- Carries one driven wheel and two winding pinions, which must release their loads within half a degree of each other.
- Datum: the middle of the gearbox, x along the shaft, in mm.
- Bearings: plain bores in 1 mm plastic walls from 3.6 to 4.6 on each side, 2.05 in the left wall and 2.65 in the right. The shaft is inserted from the right, through the wheel.
- Wheel: between x = -0.8 and 3.45; 37 mN m in.
- Pinions: from 6 to 11 on each side; 18.5 mN m out of each, with 9.2 N across the shaft at about x = ±7.6.
- The bores of wheel and pinions will be made to suit this shaft.
- Turns at 15.5 rpm, greased, near water. The machine may weigh 14 g. Five a year.

Everything has to pass on from the ends, so the diameters step down from the right bearing: 2.6 mm for the wheel's seat and right journal, 2 mm for the left journal, and 1.8 mm for both pinions.

Three flats, 0.25 mm deep, carry the torque. They are milled in one set-up, which is what keeps the two pinions in phase. Each flat ends in a shoulder that its gear is pressed against, so no spacers are needed. The journals stay round.

Bending is worst at the outer face of a wall, 3 mm from the pinion's load: 9.2 × 3 / 0.785 = 35 MPa on the 2 mm section. Torsion in a pinion seat, weakened by its flat, is about 24 MPa. Aluminium 7075 carries both easily, and steel would add 0.4 g. The shaft is turned from 3 mm rod, the 2.6 mm seat included, as 7075 isn't stocked in that size, and is anodised against the damp. Short ramps of 0.4 mm join the diameters.

CAD program (FreeCAD, mm):

```python
"""Output shaft, drawn along z: its z is the brief's x, from the same origin."""

import FreeCAD as App
import Part
from FreeCAD import Vector

WALL_IN = 3.6
WALL = 1
END_PLAY = 0.15
LEAD_IN = 0.15
SHAFT = 2
WHEEL_SEAT, PINION_SEAT, SHAFT_FLAT, SHAFT_RAMP = 2.6, 1.8, 0.25, 0.4
INSIDE = WALL_IN - END_PLAY
PINION_X = 6
PINION_L = 5
WALL_OUT = WALL_IN + WALL
OUTPUT_L, WHEEL_SEAT_END = 2 * (PINION_X + PINION_L), WALL_OUT + END_PLAY

end = OUTPUT_L / 2
profile = [(0, -end), (PINION_SEAT / 2 - LEAD_IN, -end), (PINION_SEAT / 2, LEAD_IN - end),
           (PINION_SEAT / 2, -PINION_X), (SHAFT / 2, SHAFT_RAMP - PINION_X), (SHAFT / 2, -INSIDE),
           (WHEEL_SEAT / 2, SHAFT_RAMP - INSIDE), (WHEEL_SEAT / 2, WHEEL_SEAT_END), (SHAFT / 2, WHEEL_SEAT_END + SHAFT_RAMP),
           (SHAFT / 2, PINION_X - SHAFT_RAMP), (PINION_SEAT / 2, PINION_X),
           (PINION_SEAT / 2, end - LEAD_IN), (PINION_SEAT / 2 - LEAD_IN, end), (0, end), (0, -end)]
face = Part.Face(Part.makePolygon([Vector(x, 0, z) for x, z in profile]))
shaft = face.revolve(Vector(0, 0, 0), Vector(0, 0, 1), 360)

# Each flat ends in the shoulder that its gear is pressed against
for d, start, stop in ((PINION_SEAT, -end, -PINION_X), (WHEEL_SEAT, -INSIDE, INSIDE), (PINION_SEAT, PINION_X, end)):
    shaft = shaft.cut(Part.makeBox(d, 2 * d, stop - start, Vector(d / 2 - SHAFT_FLAT, -d, start)))

result = shaft
Part.show(result)
```
